A bucket for scooping rice is closed at left and right by two equal cheeks. Four flat panels, each 3 mm thick, run between them. Datum: a line across the bucket in the plane of its mouth. Angles are measured from straight back, positive toward the top.

- The panels' middles lie 28.5 mm from the datum: top at 60°, two backs at 20° and −20°, lip at −60°.
- Top and lip have a tab 9 mm long, centred 3 mm from the panel's middle toward the mouth, split for a 2.3 mm screw with a 4.4 mm head. The backs have a 6.5 mm tab at their middle.
- The top panel's front edge is 14.5 mm from its middle.
- Digging puts about 3 N on the lip.
- No glue, no sharp back corners; 40,000 cheeks a year.

The panels stand round a centre, so the cheek follows them as a half polygon with its straight edge in the mouth. The rim is 33 mm from the datum on every facet, which leaves 2.95 mm of wood outside the slots. The three back corners are rounded to 20 mm and the lower tip to 0.6 mm. At the top the cheek is cut off square, level with the top panel's front edge.

All slots go right through and are 3.1 mm wide. Those for top and lip are 9.1 mm long, and the screw heads there lap over them and pull the cheek on. Those for the backs are 6.6 mm long and need no screws, because the two cheeks trap these panels.

I use 3 mm plywood: a slot so near the rim would split solid wood along its grain. The laser cuts outline and slots in one pass.

The part in CadQuery (millimetres):

```python
"""Bucket side. The mouth lies along y, the back toward +x."""

from math import cos, radians, sin
import cadquery as cq

PLY = 3
TAB = 9
SLOT_PLAY = 0.1  # both ways round a tab that a screw or a second plate holds
SLOT_W = PLY + SLOT_PLAY
SLOT_L = TAB + SLOT_PLAY
FACET_R = 28.5
FACET_STEP = 40
FACET_ANGLES = [(1.5 - k) * FACET_STEP for k in range(4)]  # top, two backs, lip
BUCKET_RIM, BUCKET_R, BUCKET_TIP_R = FACET_R + 1.5 * PLY, 20, 0.6
END_TAB_SHIFT, TOP_FRONT, BACK_TAB = 3, 14.5, 6.5


def facet(angle):
    """Workplane on the middle of a facet, x along the facet toward the mouth."""
    return (
        cq.Workplane("XY")
        .transformed(rotate=(0, 0, angle))
        .transformed(offset=(FACET_R, 0, 0), rotate=(0, 0, 90 if angle > 0 else -90))
    )


corner_r = BUCKET_RIM / cos(radians(FACET_STEP / 2))
corners = [(corner_r * cos(radians(a)), corner_r * sin(radians(a))) for a in (-FACET_STEP, 0, FACET_STEP)]
tip = BUCKET_RIM / sin(radians(FACET_ANGLES[0]))

bucket = (
    cq.Workplane("XY")
    .polyline([(0, -tip), *corners, (0, tip)])
    .close()
    .extrude(PLY)
    .edges("|Z and (not <X)")
    .fillet(BUCKET_R)
    .edges("|Z")
    .edges("<Y")
    .fillet(BUCKET_TIP_R)
)

bucket = bucket.cut(facet(FACET_ANGLES[0]).center(TOP_FRONT + TAB / 2, 0).rect(TAB, 2 * TAB).extrude(PLY))
for angle in FACET_ANGLES[::3]:
    bucket = bucket.cut(facet(angle).center(END_TAB_SHIFT, 0).rect(SLOT_L, SLOT_W).extrude(PLY))
for angle in FACET_ANGLES[1:3]:
    bucket = bucket.cut(facet(angle).rect(BACK_TAB + SLOT_PLAY, SLOT_W).extrude(PLY))

result = bucket
```
